- Holds a fixture's spindle in one of 24 positions, within 30 arcseconds. It is pulled out 4 mm by hand. Datum: spindle axis; all distances are radial.
- Index wheel: 80 mm diameter, 9 mm thick; notch flanks lean 14° a side, 4 mm apart at 37.5 mm; roots at 35.5 mm.
- Guide bush: 10 mm bore, 41 to 53 mm.
- Spring: 8.4 mm outside, pushes inwards from a seat at 60 mm; 9 N at 10 mm length, 15 N at 6 mm.
- Sleeve: stops the part's 10 mm body at 54 mm; 6.2 mm hole beyond, with a 6 mm O-ring that closes the space; outer end at 66.8 mm.
- Cross pin: 3 mm, parallel to the spindle, at 65.1 mm; keeps the part from turning.
- Collar: 5.1 mm bore, 67.2 to 76.2 mm; then a knob, M5, 6.3 mm deep.
- Side load: 258 N at the notch.
- 1,000 a year.

Play turns straight into index error, so the body is 9.998 mm in the 10 mm bush. The bush guides 8.5 mm of it and the notch loads it 2.75 mm further in, so it also tilts: the nose moves 0.002 × (1 + 2 × 2.75 / 8.5) = 0.0033 mm, which at 39 mm radius is 17 arcseconds.

The plunger is 42CrMo4, turned, with a milled wedge; the nose is induction-hardened and ground. The wedge has the notch's 14° and is 4 mm wide at the tip. It seats on both flanks with 2 mm left below it, so wear lets it sink up to 0.4 mm further, until the collar meets the sleeve, and adds no play. The 258 N presses on about 21 mm², or 12 MPa.

The body is 12.5 mm long. Its rear shoulder carries the spring and meets the sleeve after exactly 4 mm. Lapped bush and O-ring would trap air behind it, so a flat 0.2 mm deep lets the air past. The flat faces along the spindle, where it takes no index load.

A 6 mm stem follows, cross-drilled for the pin, and steps down to M5 so that the knob clamps the collar against the step.

CAD program (FreeCAD, mm):

```python
"""Plunger. The wedge's tip is at z = 0, 37.5 mm from the spindle axis; z points outwards, x along the spindle."""

from math import radians, sqrt, tan
import FreeCAD as App
import Part
from FreeCAD import Vector

EDGE = 0.5  # usual chamfer
LAPPED_PLAY = 0.002
UPRIGHT_W = 104
UPRIGHT_TOP = 53
BEVEL = 10.5
BEVEL_R = (UPRIGHT_W / 2 + UPRIGHT_TOP - BEVEL) / sqrt(2)
WEDGE_R = 37.5
WEDGE_TIP = 4
WEDGE_L = 4
WEDGE_ANGLE = 14
PLUNGER_D, PLUNGER_L, STEM_D, STEM_M, STEM_THREAD = 10, 12.5, 6, 5, 5
VENT_DEPTH = 0.2  # a flat that lets air past the plunger
CROSS_PIN_D = 3
CROSS_PIN_SINK = 1.7
CROSS_PIN_Z = BEVEL_R - CROSS_PIN_SINK - WEDGE_R
COLLAR_L = 9
COLLAR_GAP = 0.4
COLLAR_Z = BEVEL_R + COLLAR_GAP - WEDGE_R


def wedge_half(r):
    return WEDGE_TIP / 2 + (r - WEDGE_R) * tan(radians(WEDGE_ANGLE))


def turned(points):
    """Turned piece from the (diameter, z) corners of its half section."""
    corners = [Vector(d / 2, 0, z) for d, z in points]
    section = Part.Face(Part.makePolygon(corners + corners[:1]))
    return section.revolve(Vector(0, 0, 0), Vector(0, 0, 1), 360)


body, end = PLUNGER_D - LAPPED_PLAY, COLLAR_Z + COLLAR_L + STEM_THREAD
plunger = turned([
    (0, 0),
    (body - 2 * EDGE, 0),
    (body, EDGE),
    (body, PLUNGER_L),
    (STEM_D, PLUNGER_L),
    (STEM_D, COLLAR_Z),
    (STEM_M, COLLAR_Z),
    (STEM_M, end - EDGE),
    (STEM_M - 2 * EDGE, end),
    (0, end),
])

wedge_side = Part.Face(Part.makePolygon([
    Vector(-PLUNGER_D, WEDGE_TIP / 2, 0),
    Vector(-PLUNGER_D, PLUNGER_D, 0),
    Vector(-PLUNGER_D, PLUNGER_D, WEDGE_L),
    Vector(-PLUNGER_D, wedge_half(WEDGE_R + WEDGE_L), WEDGE_L),
    Vector(-PLUNGER_D, WEDGE_TIP / 2, 0),
])).extrude(Vector(2 * PLUNGER_D, 0, 0))
plunger = plunger.cut(wedge_side)
plunger = plunger.cut(wedge_side.mirror(Vector(0, 0, 0), Vector(0, 1, 0)))

vent = Part.makeBox(2 * VENT_DEPTH, PLUNGER_D, PLUNGER_L,
                    Vector(PLUNGER_D / 2 - VENT_DEPTH, -PLUNGER_D / 2, 0))
plunger = plunger.cut(vent)

cross_pin_hole = Part.makeCylinder(CROSS_PIN_D / 2, PLUNGER_D,
                                   Vector(-PLUNGER_D / 2, 0, CROSS_PIN_Z), Vector(1, 0, 0))
plunger = plunger.cut(cross_pin_hole)

result = plunger.removeSplitter()
Part.show(result)
```
